- Three of these stand between a suction fan and the posts that carry it, to soften the hum that reaches a robot vacuum's plastic body.
- The posts are 5.4 mm across at the top. The fan's ears are 7 mm wide with 2.9 mm holes, and sit 1 mm above the posts.
- A 2.6 mm screw passes through ear and washer into each post.
- The fan weighs about 0.1 kg and turns at 15,000 rpm, which is 250 Hz.
- Warm, dry indoor air; years under light clamping.
- Quantity: 150,000 a year.

This is a soft EPDM grommet, which sits in a hole in each of the fan's ears and keeps the ear off post and screw. EPDM keeps its spring under long clamping in warm air. A flat ring could be die-cut from sheet, but would not soften the hum, so the grommet gets a mould of its own. It is soft enough to be pulled out of the mould past its waist, and through the ear's hole.

A steel sleeve round the screw takes its clamping. It is 3.6 mm across with a 2.8 mm bore, and the grommet's 3.8 mm bore clears it by 0.1 mm all round. The waist fills a 6 mm hole in the 2 mm ear. The flanges are 7.5 mm across, which clears the fan's round wall by 0.25 mm.

With a flat ring 1 mm thick under the ear, the screw's head would bear directly on the ear, and nearly all the vibration would pass that way, as the tightened steel screw is far stiffer than the rubber beside it. Nor would such rings alone stop 250 Hz: each would be pressed on 16 mm², between its bore and the post's edge, and in rubber of 3 MPa has a stiffness of about 80 N/mm. On three of them 0.1 kg resonates at about 250 Hz, the fan's own speed.

So each grommet may have at most 20 N/mm. That puts the resonance at about 125 Hz or lower, and at most about a third of the 250 Hz force passes.

The post's top and the screw's 4.9 mm head would both slip through a 6 mm hole, so a steel washer 7 mm across and 0.5 mm thick, with a 2.8 mm hole, goes at each end of the sleeve. Between each washer and the ear lies a flange of 1.5 mm of soft rubber, of 1 MPa, which is about 30 Shore A. Only 10 mm² of it lies straight between washer and ear, but the rubber further in helps to carry. One flange gives at least 7 N/mm, on those 10 mm² alone. If all 27 mm² under the washer were pressed, it would give 28 N/mm, as friction on its faces hinders its bulging and makes it 1.6 times as stiff. Two could reach 56 N/mm, so the sleeve is 5.2 mm long, 0.2 mm more than the grommet, and the ear presses on one flange at a time.

An unbalanced impeller pushes sideways. There the waist gives at most 21 N/mm, with 12 mm² pressed on 1.1 mm of rubber, which hindered bulging makes 1.9 times as stiff. The loaded flange adds 6 N/mm in shear: 27 N/mm together.

So it is not certain that the grommet stays within 20 N/mm. At 28 N/mm the resonance would lie at about 147 Hz, and about half of the 250 Hz force would pass. The first grommets must be loaded in an ear, downward and sideways, to measure their stiffness. If it is over 20 N/mm, a softer rubber goes into the same mould.

The grommet fits only with changes to its neighbours. The fan's designer is asked for ears with 6 mm holes instead of 2.9 mm, and a width of 10 mm round them. The chassis's designer is asked for posts 1 mm lower. The three screws are 12 mm long instead of 8 mm, which puts 5.8 mm of each into its post.

The part in CadQuery (millimetres):

```python
"""Fan washer: a soft grommet for each of the fan's ears."""

import cadquery as cq

EAR_HOLE, EAR_T = 6, 2  # of the fan's ears; the waist fills the hole
FLANGE_D, FLANGE_T = 7.5, 1.5  # a 7 mm steel washer lies outside each flange
BORE = 3.8  # clears a steel sleeve, 3.6 mm across and 5.2 mm long, that takes the screw's clamping

grommet = (
    cq.Workplane("XY")
    .circle(FLANGE_D / 2)
    .extrude(FLANGE_T)
    .faces(">Z")
    .workplane()
    .circle(EAR_HOLE / 2)
    .extrude(EAR_T)
    .faces(">Z")
    .workplane()
    .circle(FLANGE_D / 2)
    .extrude(FLANGE_T)
    .faces(">Z")
    .workplane()
    .hole(BORE)
)

result = grommet
```
